Three snap-in sockets in a motor's wiring chamber need a holder, so that plugs can be pushed in by hand from the rear. It lies on a flat face in the chamber, whose bore is 74 mm, with M3 threads on a 60 mm circle at 210 and 330°. The face has an opening at each socket, for its front end and its leads: from a radius of 22.7 mm at 240°, 23.2 mm at 300° and 21.2 mm at 0° out to 32 mm, and 2 mm past both of the socket's ends. Angles run anticlockwise from the front.

Sockets, tangential x radial size:
- 14.6 x 7.4 mm at 240° and 8.6 x 6.4 mm at 300°, both at radius 27.5 mm. They enter from the front, with a catch 3 mm wide and 0.7 mm high toward the centre.
- 14.6 x 6.4 mm at 0°, radius 28.3 mm. It enters from the rear, with six leads already on it that come from the centre.

They grip sheet of 1.0 to 1.2 mm. Keep clear of a 37 mm sensor in the middle, its 6.6 mm clamp hubs on a 44 mm circle at 30, 150 and 270°, and the whole sector from 30 to 195°. We need 1,500 a year.

The face is flat and the plugs push toward it, so a flat plate is enough and nothing needs bending. I laser-cut it from 1.2 mm DC01, the thickest that the sockets grip, and zinc-plate it.

The plate is an arc from 200 to 384°, between radii of 21 and 36.3 mm. That clears the sensor by 2.5 mm and the chamber's wall by 0.7 mm. Round bites at the inner edge leave 0.7 mm round the clamp hubs.

Each window is 0.4 mm larger than its socket. The two that take sockets from the front have a small notch toward the centre, which lets the catch through. The window at 0° is open to the inner edge over 12.4 mm, so the leads slip in from the side and needn't be threaded through. The lips left at both ends still hold the socket. Two 3.4 mm holes take the screws.

The model, in FreeCAD:

```python
"""Plug bracket. Its rear face is at z = 0; z points to the front, so the side at z = 1.2 lies on the chamber's flat face."""

from math import cos, radians, sin
import FreeCAD as App
import Part
from FreeCAD import Vector

CLEARANCE = {3: 3.4, 4: 4.5, 5: 5.5}
CLAMP_PCD = 44
CLAMP_ANGLES = (30, 150, 270)
CLAMP_HUB_D = 6.6
BRACKET_T, BRACKET_R, BRACKET_ARC = 1.2, (21, 36.3), (200, 384)
BRACKET_PCD = 60
BRACKET_ANGLES = (210, 330)
POWER_SOCKET = dict(angle=240, radius=27.5, poles=3, pitch=4.2, width=14.6, depth=7.4, below=9, above=10, plug=8, from_front=True)
THERMOSTAT_SOCKET = dict(angle=300, radius=27.5, poles=2, pitch=3, width=8.6, depth=6.4, below=5, above=10, plug=8, from_front=True)
SIGNAL_SOCKET = dict(angle=0, radius=28.3, poles=6, pitch=2, width=14.6, depth=6.4, below=5, above=10, plug=8, from_front=False)
SOCKETS = (POWER_SOCKET, THERMOSTAT_SOCKET, SIGNAL_SOCKET)
WINDOW_PLAY = 0.4
CATCH_W, CATCH_H = 3, 0.7
FORK_W = 12.4  # lets the resolver's leads into their window from the side

ORIGIN, Z = Vector(0, 0, 0), Vector(0, 0, 1)


def polar(radius, angle):
    return Vector(radius * cos(radians(angle)), radius * sin(radians(angle)), 0)


def bracket_blank():
    first, last = BRACKET_ARC
    middle = (first + last) / 2
    inner, outer = BRACKET_R
    outline = Part.Wire([
        Part.Arc(polar(outer, first), polar(outer, middle), polar(outer, last)).toShape(),
        Part.LineSegment(polar(outer, last), polar(inner, last)).toShape(),
        Part.Arc(polar(inner, last), polar(inner, middle), polar(inner, first)).toShape(),
        Part.LineSegment(polar(inner, first), polar(outer, first)).toShape(),
    ])
    blank = Part.Face(outline).extrude(Vector(0, 0, BRACKET_T))
    corners = [e for e in blank.Edges if e.BoundBox.ZLength > BRACKET_T / 2]
    return blank.makeFillet(1.5, corners)


bracket = bracket_blank()

# Room for the hubs of the resolver's clamps
for angle in CLAMP_ANGLES:
    hub = Part.makeCylinder(CLAMP_HUB_D / 2 + 0.7, BRACKET_T, Vector(-CLAMP_PCD / 2, 0, 0))
    bracket = bracket.cut(hub.rotated(ORIGIN, Z, angle + 180))

# A window for each socket, with a notch that passes its catch or its leads
for s in SOCKETS:
    depth, width = s["depth"] + WINDOW_PLAY, s["width"] + WINDOW_PLAY
    window = Part.makeBox(depth, width, BRACKET_T, Vector(s["radius"] - depth / 2, -width / 2, 0))
    bracket = bracket.cut(window.rotated(ORIGIN, Z, s["angle"]))
    length, width = (s["depth"] / 2 + CATCH_H + WINDOW_PLAY / 2, CATCH_W + WINDOW_PLAY) if s["from_front"] else (s["radius"], FORK_W)
    notch = Part.makeBox(length, width, BRACKET_T, Vector(s["radius"] - length, -width / 2, 0))
    bracket = bracket.cut(notch.rotated(ORIGIN, Z, s["angle"]))

for angle in BRACKET_ANGLES:
    bracket = bracket.cut(Part.makeCylinder(CLEARANCE[3] / 2, BRACKET_T, polar(BRACKET_PCD / 2, angle)))

result = bracket
Part.show(result)
```
